Cover for the motor that sticks out of a robot's elbow.

- Datum: the elbow's round face, which has an opening 212 mm across and six M4 threads on a 228 circle
- A foam gasket between, 1.4 mm thick when squeezed
- Motor, centred: 96 mm across up to 44 mm above the face, then a 72 mm encoder cap up to 77 mm
- The encoder's socket faces outward at 39 mm radius, 59 mm above the face; leave room for its plug and cable
- The elbow swings past fixtures, so keep the shape close and free of corners
- Chips, coolant mist, light knocks; no load
- Visible, in the arm's yellow
- 1,500 a year

The opening is wide and the motor slim, so the cover steps in: about 218 mm across at the foot, then a cone, then a dome about 150 mm across. It is 86 mm high. On the gasket that leaves 7 mm over the encoder. At the socket's height the inside radius is 73 mm, so the plug has 34 mm.

At 1,500 a year a mould can be justified, and colour comes with the material. PC-ABS is tough enough for knocks. The wall is 3 mm throughout so that it cools evenly. The upright walls lean by over 2°, and the shape has no undercut, so a plain two-part mould will do.

A flange 240 mm across and 3 thick spreads the six screws' force over the foam. The 1.5 mm radius at its root keeps a knock from starting a crack there.

The model, in OpenSCAD:

```openscad
/*
J3 motor cover. z = 0 is the underside of its flange, which lies on the squeezed gasket, 1.4 above the elbow's face; +z points away from the elbow.
*/

$fn = 180;
eps = 0.01;

CLEAR_M4 = 4.5;
COVER_WALL = 3;    // the wall
COVER_ROOT = 1.5;  // the radius outside at the flange's root
FLANGE = 240;
SCREW_PCD = 228;
SCREWS = 6;
SCREW_START = 30;
ARC_STEP = 5;
J3_COVER = [[0, 0], [109, 0], [108, 22, 12], [77, 44, 14], [75, 86, 16], [0, 86]];

function unit(v) = v / norm(v);
function point(corner) = [corner[0], corner[1]];
function radius(corner) = len(corner) > 2 ? corner[2] : 0;
function before(corners, k) = point(corners[(k + len(corners) - 1) % len(corners)]);
function after(corners, k) = point(corners[(k + 1) % len(corners)]);

// The points of an outline with corners [u, v] or [u, v, radius].
function outline(corners) = [
    for (k = [0 : len(corners) - 1])
        let (
            here = point(corners[k]),
            r = radius(corners[k]),
            back = unit(before(corners, k) - here),
            on = unit(after(corners, k) - here)
        )
        each r == 0 ? [here] :
            let (
                half = acos(back * on) / 2,
                centre = here + unit(back + on) * r / sin(half),
                first = here + back * r / tan(half) - centre,
                start = atan2(first[1], first[0]),
                sweep = sign(cross(-back, on)) * (180 - 2 * half),
                steps = ceil(abs(sweep) / ARC_STEP)
            )
            [for (i = [0 : steps])
                let (a = start + sweep * i / steps)
                centre + r * [cos(a), sin(a)]]
];

// The corners of the outline that lies so far inside; corners run anticlockwise.
function inset(corners, by) = [
    for (k = [0 : len(corners) - 1])
        let (
            here = point(corners[k]),
            come = unit(here - before(corners, k)),
            go = unit(after(corners, k) - here),
            along = come + go,
            at = here + [-along[1], along[0]] * by / (1 + come * go),
            r = radius(corners[k])
        )
        [at[0], at[1], r == 0 ? 0 : r - by * sign(cross(come, go))]
];

wall = inset(J3_COVER, COVER_WALL);

// where the cover's side meets the top of the flange
root = J3_COVER[1][0]
    + (J3_COVER[2][0] - J3_COVER[1][0]) * COVER_WALL / J3_COVER[2][1];

module outside_profile() {
    polygon(outline([
        [0, 0],
        [FLANGE / 2, 0],
        [FLANGE / 2, COVER_WALL],
        [root, COVER_WALL, COVER_ROOT],
        for (k = [2 : 5]) J3_COVER[k]
    ]));
}

module inside_profile() {
    polygon(outline([
        [-eps, -eps],
        [wall[1][0] + 0.1, -eps],
        [wall[1][0] + 0.1, 0],
        for (k = [2 : 4]) wall[k],
        [-eps, wall[5][1]]
    ]));
}

module j3_cover_screws() {
    for (k = [0 : SCREWS - 1])
        rotate(SCREW_START + 360 * k / SCREWS)
            translate([SCREW_PCD / 2, 0, -eps])
                cylinder(d = CLEAR_M4, h = COVER_WALL + 2 * eps, $fn = 48);
}

difference() {
    rotate_extrude()
        difference() {
            outside_profile();
            inside_profile();
        }
    j3_cover_screws();
}
```
